This fixed base of an outer-rotor drone motor passes 777 N of upward thrust and 52 N m to the aircraft's arm, in rain and dust; 500 are needed a year. Heights start at the arm's plate, which covers the underside and has a spigot 50 mm across and at most 2 high, and four M6 screws on a 70 circle, 45° from the leads, which also bond the base to the airframe, as the winding runs on 400 V; two 47 x 12 bearings lie at 8 to 20 (taking thrust) and 51 to 63 (floating on a 2.2 wave washer), inside a rotor lip of 57 bore, and the stator, bored 97.1, lies at 20 to 50.1 with a 3 mm key opposite the leads. Three 5.5 mm leads leave at height 5.4, 13 apart, in a silicone grommet 36 wide and 10 long, pressed against the base at height 9 by a 54 x 10 clamp centred 50 from the axis with M3 screws at ±22.5; the turning bell is 139.2 inside from height 8, and the motor's cooling air enters here.

Bearings and stator must share one axis, so the base is turned from 6061 with all three seats finished in one chucking, then milled and anodised with the bearing seats and the M6 threads masked. A coat of 15 µm would narrow the upper seat by about as much and grip its ring, and would insulate the threads that bond the base.

The central tube is 54 mm outside. Between the bearings its bore narrows to 42, which leaves a 2.5 mm shoulder above the lower bearing for the thrust. That seat is 46.98 for a press fit; the upper one is 47.00, so its ring can slide. Grooves take a circlip below and an O-ring above.

The stator sits on a 97 mm skirt with a wall of 3.5. If the key took all the torque, 52 / 0.0485 = 1.07 kN would press on 17 x 1.8 mm of keyway: 35 MPa.

The arm blocks air from below, so three ducts, 32 wide and 5.8 deep, run in from the foot's rim to inlets. Seven more inlets pierce the 136 mm brim, which clears the bell by 1.6 and holds the leads away from it. A window lets the winding's ends down to the leads.

The model, in CadQuery:

```python
"""Motor base."""

import math
import cadquery as cq

LEAD_IN = 0.5
BEARING_D = 47
BEARING_W = 12
LOWER_SEAT_D = BEARING_D - 0.02  # N7, and retaining compound holds the ring when the base is hot; the upper ring floats in H7
LOWER_BEARING_Z, UPPER_BEARING_Z = 8, 51
WAVE_H = 2.2
CIRCLIP_GROOVE_D = 49.5
CIRCLIP_GROOVE_W = 1.85
ORING_Z = 56
FOOT_D, FOOT_H, REGISTER_D, REGISTER_H = 112, 11, 50, 2
BRIM_D, BRIM_Z = 136, 5.8  # the brim keeps fingers off the coils, and the leads off the turning bell
SKIRT_D, STATOR_SEAT_D, WELL_D, TUBE_D, TUBE_BORE = 100, 97, 90, 54, 42
SEAT_RELIEF_W, SEAT_RELIEF = 1.3, 0.3
TUBE_TOP = UPPER_BEARING_Z + BEARING_W
MOUNT_CIRCLE, MOUNT_HOLES = 70, 4  # M6 for the aircraft's arm
INLETS = (((90, 180, 270), (MOUNT_CIRCLE, 40, 11)), (range(45, 360, 45 * 2), (123, 30, 8))) if False else (
    ((90, 180, 270), (MOUNT_CIRCLE, 40, 11)), (range(45, 360, 45), (123, 30, 8)))
DUCT_X, DUCT_W = 30, 32  # ducts from the foot's rim feed its inlets, which the arm's plate covers
KEY_W = 3
KEY_L = 20
KEYWAY_W = 2.98
KEYWAY_DEPTH = 1.8
STACK_Z = 20
MAGNET_L = 30
GROMMET_X = 45
GROMMET_L = 10
GROMMET_W = 36
GROMMET_ROOF = 9
WINDOW_X, WINDOW_ROOF, CHANNEL_END = 28, FOOT_H + 0.5, 64.5
BEVEL_X, BEVEL_Y, BEVEL_DEPTH = CHANNEL_END - 2, 14, 3  # the edge that the leads pass under is bevelled by 1
CLAMP_X = GROMMET_X
CLAMP_L = GROMMET_L
CLAMP_W = 54
CLAMP_PLAY = 0.3
CLAMP_SCREWS = [(CLAMP_X + CLAMP_L / 2, side * 22.5) for side in (-1, 1)]
CUTTER_R = 3.3  # inside corners of small pockets


def polar(radius, angle):
    return radius * math.cos(math.radians(angle)), radius * math.sin(math.radians(angle))


def on_circle(diameter, count, first=0):
    return [polar(diameter / 2, first + 360 * k / count) for k in range(count)]


def turned(*points):
    """A solid of revolution about Z through (radius, height) points."""
    return cq.Workplane("XZ").polyline(points).close().revolve(360, (0, 0, 0), (0, 1, 0))


MOUNT_PLACES = on_circle(MOUNT_CIRCLE, MOUNT_HOLES, 45)


def air_inlet(angle, circle, sweep, width):
    inner, outer = (circle - width) / 2, (circle + width) / 2
    start, end = angle - sweep / 2, angle + sweep / 2
    return (
        cq.Workplane()
        .moveTo(*polar(inner, start))
        .threePointArc(polar(inner, angle), polar(inner, end))
        .tangentArcPoint(polar(outer, end), relative=False)
        .threePointArc(polar(outer, angle), polar(outer, start))
        .tangentArcPoint(polar(inner, start), relative=False)
        .close()
        .extrude(FOOT_H)
    )


def foot_pocket(start, end, width, depth):
    return (
        cq.Workplane()
        .box(end - start, width, depth, centered=(False, True, False))
        .edges("|Z")
        .fillet(CUTTER_R)
        .translate((start, 0, 0))
    )


def lead_pockets():
    """The splices' window, the leads' channel and the clamp's seat."""
    return [
        foot_pocket(WINDOW_X, GROMMET_X, GROMMET_W, WINDOW_ROOF),
        foot_pocket(WINDOW_X, CHANNEL_END, GROMMET_W, GROMMET_ROOF),
        foot_pocket(CLAMP_X - CLAMP_PLAY, FOOT_D / 2 + CUTTER_R, CLAMP_W + 2 * CLAMP_PLAY, BRIM_Z),
    ]


def air_duct():
    return foot_pocket(DUCT_X, FOOT_D / 2 + CUTTER_R, DUCT_W, BRIM_Z)


def ring_groove(d, z, width):
    """The room of a groove in a bore, from a height upward."""
    return turned((0, z), (d / 2, z), (d / 2, z + width), (0, z + width))


lower, bore, seat, brim, c = LOWER_SEAT_D / 2, BEARING_D / 2, STATOR_SEAT_D / 2, BRIM_D / 2, LEAD_IN
shoulder_z, seat_top = LOWER_BEARING_Z + BEARING_W, STACK_Z + MAGNET_L
base = turned(
    (REGISTER_D / 2, 0), (REGISTER_D / 2, REGISTER_H), (lower + c, REGISTER_H), (lower, REGISTER_H + c), (lower, shoulder_z),
    (TUBE_BORE / 2, shoulder_z), (TUBE_BORE / 2, UPPER_BEARING_Z - WAVE_H), (bore, UPPER_BEARING_Z - WAVE_H), (bore, TUBE_TOP - c),
    (bore + c, TUBE_TOP), (TUBE_D / 2 - c, TUBE_TOP), (TUBE_D / 2, TUBE_TOP - c), (TUBE_D / 2, FOOT_H), (WELL_D / 2, FOOT_H),
    (WELL_D / 2, seat_top), (seat - c, seat_top), (seat, seat_top - c), (seat, STACK_Z + SEAT_RELIEF_W),
    (seat - SEAT_RELIEF, STACK_Z + SEAT_RELIEF_W), (seat - SEAT_RELIEF, STACK_Z), (SKIRT_D / 2, STACK_Z), (SKIRT_D / 2, FOOT_H),
    (brim - c, FOOT_H), (brim, FOOT_H - c), (brim, BRIM_Z + c), (brim - c, BRIM_Z), (FOOT_D / 2, BRIM_Z), (FOOT_D / 2, c), (FOOT_D / 2 - c, 0),
)
for z in (LOWER_BEARING_Z - CIRCLIP_GROOVE_W, ORING_Z):
    base = base.cut(ring_groove(CIRCLIP_GROOVE_D, z, CIRCLIP_GROOVE_W))

# mounting threads, the clamp's threads and air inlets
base = base.cut(cq.Workplane().pushPoints(MOUNT_PLACES).circle(3).extrude(FOOT_H))
base = base.cut(cq.Workplane().pushPoints(CLAMP_SCREWS).circle(1.5).extrude(FOOT_H))
for angles, sizes in INLETS:
    for angle in angles:
        base = base.cut(air_inlet(angle, *sizes))

for angle in INLETS[0][0]:
    base = base.cut(air_duct().rotate((0, 0, 0), (0, 0, 1), angle))
for pocket in lead_pockets():
    base = base.cut(pocket)

# the bevel over the leads
bevel = (
    cq.Workplane(origin=(BEVEL_X, 0, BRIM_Z))
    .slot2D(2 * (BEVEL_Y + BEVEL_DEPTH), 2 * BEVEL_DEPTH, 90)
    .workplane(offset=BEVEL_DEPTH - LEAD_IN)
    .slot2D(2 * (BEVEL_Y + LEAD_IN), 2 * LEAD_IN, 90)
    .loft(ruled=True)
)
base = base.cut(bevel)

keyway = (
    cq.Workplane("YZ", origin=(KEYWAY_DEPTH - seat, 0, STACK_Z + MAGNET_L / 2))
    .slot2D(KEY_L, KEYWAY_W, 90)
    .extrude(-KEY_W)
)
result = base.cut(keyway)
```
